- Joins a drone's landing skid to a horizontal frame tube, 25 ±0.1 mm outside. Slides on from the tube's end.
- Datum: where the skid's inner face crosses the tube's axis; x outboard, z up.
- The skid is a 2.5 mm plate that leans outward 22 degrees toward its foot. The tube passes through an opening in it, 26 mm wide and 29 mm high along the plate. Round that is an eye 54 mm wide and 45 mm high.
- The plate has two M3 clearance holes at the axis's height, 17.5 mm each side.
- The foot is 138 mm down the plate. A hard landing pushes it up with 126 N.
- A clamp block on the same tube begins 31 mm inboard of the datum.
- Four to an aircraft, 200 a year. Salt air.

The plate is flat, so the collar has to supply the 22 degrees. It is a ring milled from 6061-T6 with one slanted face, slit below and closed by an M3 pinch screw.

A landing bends the foot outward and presses the top of the eye inward. The ring's back therefore rises 5 mm higher than a plain ring, to z 19.5, and supports the eye there. The moment is 126 N × sin 22° × 138 mm = 6.5 N m. Over the 21 mm from the screws to that edge it makes 310 N. With the direct pull, each screw takes about 180 N.

The screws go into ears 44 mm across. Their holes slope down as they run inboard, so the ears reach 7 mm below the axis but only 3 mm above it.

On the axis the collar is 11 mm long, well clear of the clamp block.

The part in FreeCAD (millimetres):

```python
"""Skid collar. A slit ring on the cross tube (x), whose slanted face splays the skid.

The origin is on the tube's axis at the collar's inboard end, 11 mm inboard of the brief's datum.
"""

import FreeCAD as App
import Part
from FreeCAD import Vector
from math import cos, radians, sin, sqrt

M3, M3_CLEAR, M3_SPOTFACE = 3, 3.4, 6
CLAMP_BORE, LEAD_IN = 25.15, 0.4  # slides over drawn tube of 25 +/- 0.1
RING_D, RING_W, RING_FILLET = 29, 8, 5.5
LUG_W, LUG_TOP, LUG_CORNER = 12, 22, 2
PINCH_Z, PINCH_SEAT = 17.8, 4.5
SLIT_W, SLIT_SAW_D, SLIT_SAW_Z = 1.5, 40, 28
SKID_SPLAY = 22
SKID_SCREW_Y = 17.5
CROWN = 5  # the collar rises behind the skid's eye and backs it
WEDGE_T, EAR_Y, EAR_TOP, EAR_BOTTOM, EAR_CORNER = 11, 22, 3, -7, 2
SIGNS = (-1, 1)
X, Y = Vector(1, 0, 0), Vector(0, 1, 0)


def arc(centre, start, end):
    """The short arc about a centre."""
    middle = (start + end) * 0.5 - centre
    return Part.Arc(start, centre + middle * ((start - centre).Length / middle.Length), end).toShape()


def pinch_holes(point, head):
    """Spot face, clearance hole and M3 thread across a lug; the point lies in the slit, head points toward the screw's head."""
    thread = Part.makeCylinder(M3 / 2, RING_D / 2, point, head * -1)
    clearance = Part.makeCylinder(M3_CLEAR / 2, RING_D / 2, point, head)
    spotface = Part.makeCylinder(M3_SPOTFACE / 2, RING_D / 2, point + head * PINCH_SEAT, head)
    return [thread, clearance, spotface]


def skid_collar_outline():
    ring_r = RING_D / 2
    reach = ring_r + RING_FILLET  # from a ring's centre to its fillets' centres
    ring, crown = Vector(0, 0, 0), Vector(0, 0, CROWN)
    edges, lug_ends, crown_ends = [], [], []
    for s in SIGNS:
        # centres of the fillets at the lug, under the ear and over the ear
        y = LUG_W / 2 + RING_FILLET
        lug_root = Vector(0, s * y, -sqrt(reach ** 2 - y ** 2))
        z = EAR_BOTTOM - RING_FILLET
        ear_root = Vector(0, s * sqrt(reach ** 2 - z ** 2), z)
        z = EAR_TOP + RING_FILLET
        crown_root = Vector(0, s * sqrt(reach ** 2 - (z - CROWN) ** 2), z)

        lug_tangent = lug_root * (ring_r / reach)
        ear_tangent = ear_root * (ring_r / reach)
        crown_tangent = crown + (crown_root - crown) * (ring_r / reach)

        lug_y, ear_y = LUG_W / 2 - LUG_CORNER, EAR_Y - EAR_CORNER
        lug_z = -LUG_TOP + LUG_CORNER
        low_z, high_z = EAR_BOTTOM + EAR_CORNER, EAR_TOP - EAR_CORNER

        # centre, start and end of each arc, from the lug up to the crown
        arcs = [
            (Vector(0, s * lug_y, lug_z), Vector(0, s * lug_y, -LUG_TOP), Vector(0, s * LUG_W / 2, lug_z)),
            (lug_root, Vector(0, s * LUG_W / 2, lug_root.z), lug_tangent),
            (ring, lug_tangent, ear_tangent),
            (ear_root, ear_tangent, Vector(0, ear_root.y, EAR_BOTTOM)),
            (Vector(0, s * ear_y, low_z), Vector(0, s * ear_y, EAR_BOTTOM), Vector(0, s * EAR_Y, low_z)),
            (Vector(0, s * ear_y, high_z), Vector(0, s * EAR_Y, high_z), Vector(0, s * ear_y, EAR_TOP)),
            (crown_root, Vector(0, crown_root.y, EAR_TOP), crown_tangent),
        ]
        edges += [arc(*a) for a in arcs]
        for a, b in zip(arcs, arcs[1:]):
            if (b[1] - a[2]).Length > 1e-6:
                edges.append(Part.makeLine(a[2], b[1]))
        lug_ends.append(arcs[0][1])
        crown_ends.append(crown_tangent)

    edges.append(Part.makeLine(lug_ends[0], lug_ends[1]))
    edges.append(Part.Arc(crown_ends[0], Vector(0, 0, CROWN + ring_r), crown_ends[1]).toShape())
    return Part.Face(Part.Wire(Part.sortEdges(edges)[0]))


collar = skid_collar_outline().extrude(X * RING_D)
collar = collar.cut(Part.makeCylinder(CLAMP_BORE / 2, RING_D, Vector(0, 0, 0), X))

# the slanted face
skid_normal = Vector(cos(radians(SKID_SPLAY)), 0, sin(radians(SKID_SPLAY)))
beyond = Part.makeBox(RING_D, 2 * RING_D, 2 * RING_D, Vector(0, -RING_D, -RING_D))
beyond.rotate(Vector(0, 0, 0), Y, -SKID_SPLAY)
beyond.translate(X * WEDGE_T)
collar = collar.cut(beyond)

# the chamfer at the clamp bore's mouth
collar = collar.cut(Part.makeCone(CLAMP_BORE / 2 + LEAD_IN, CLAMP_BORE / 2, LEAD_IN, Vector(0, 0, 0), X))

for s in SIGNS:
    start = Vector(WEDGE_T, s * SKID_SCREW_Y, 0) - skid_normal * RING_D
    collar = collar.cut(Part.makeCylinder(M3 / 2, 2 * RING_D, start, skid_normal))

for hole in pinch_holes(Vector(RING_W, 0, -PINCH_Z), Y):
    collar = collar.cut(hole)

# the cut of a slitting saw that runs along x over the lug
saw_slit = Part.makeBox(2 * RING_D, SLIT_W, SLIT_SAW_D, Vector(-RING_D, -SLIT_W / 2, -SLIT_SAW_Z - SLIT_SAW_D / 2))
collar = collar.cut(saw_slit)

result = collar.removeSplitter()
Part.show(result)
```
